- Closes the open middle of a rover's wheel hub, so that stones and ash don't pack round the screws behind it.
- Datum: the hub's outer face, on the wheel's axis.
- Hub: 40 mm thick, with a 46 mm bore right through. From its inner face an 84 mm recess goes in 8 mm deep.
- Wheel flange: a ring from 76 to 84 mm diameter enters that recess by 5 mm when the wheel is bolted on.
- The cap must not stand out beyond the hub's face, where rocks would catch it.
- It turns with the wheel, at 7 rpm, and carries no load but knocks.
- It should come off only with the wheel.
- Four a year.

Hub and flange leave a 3 mm gap at the bottom of the recess. A rim in that gap holds the cap without screws or clips, and nothing can shake loose.

So the cap is a hat. Its brim is 82 mm across and 3 mm thick, and its crown, 45.6 mm across, fills the bore with 0.2 mm of play all round. The crown ends 1 mm inside the hub's outer face, safe from rocks.

PA12, sintered, suits four pieces that need no mould. It takes knocks without cracking. The crown is hollow from behind with 2 mm walls, since solid nylon would add only weight and cost.

The brim's thickness is the size to watch. If a print comes out thicker than 3 mm it would hold the hub off the flange, so it is gauged and rubbed down before fitting.

The model, in FreeCAD:

```python
"""Hub cap. Its rim is caught between hub and wheel flange.

The origin lies on the axis in the rim's inner face, 35 mm inside the hub's outer face; z points outward.
"""

import FreeCAD as App
import Part
from FreeCAD import Vector

HUB_PILOT = 84
HUB_W = 40
HUB_BORE = 46


def section(*points):
    """Half of a turned section: (radius, z)."""
    corners = [Vector(radius, 0, z) for radius, z in points]
    return Part.Face(Part.makePolygon(corners + corners[:1]))


r, top = HUB_BORE / 2 - 0.2, HUB_W - 6
chamfer = 0.5
cap = section(
    (r - 2, 0),
    (HUB_PILOT / 2 - 1, 0),
    (HUB_PILOT / 2 - 1, 3),
    (r, 3),
    (r, top - chamfer),
    (r - chamfer, top),
    (0, top),
    (0, top - 2),
    (r - 2, top - 2),
).revolve(Vector(0, 0, 0), Vector(0, 0, 1), 360)

result = cap
Part.show(result)
```
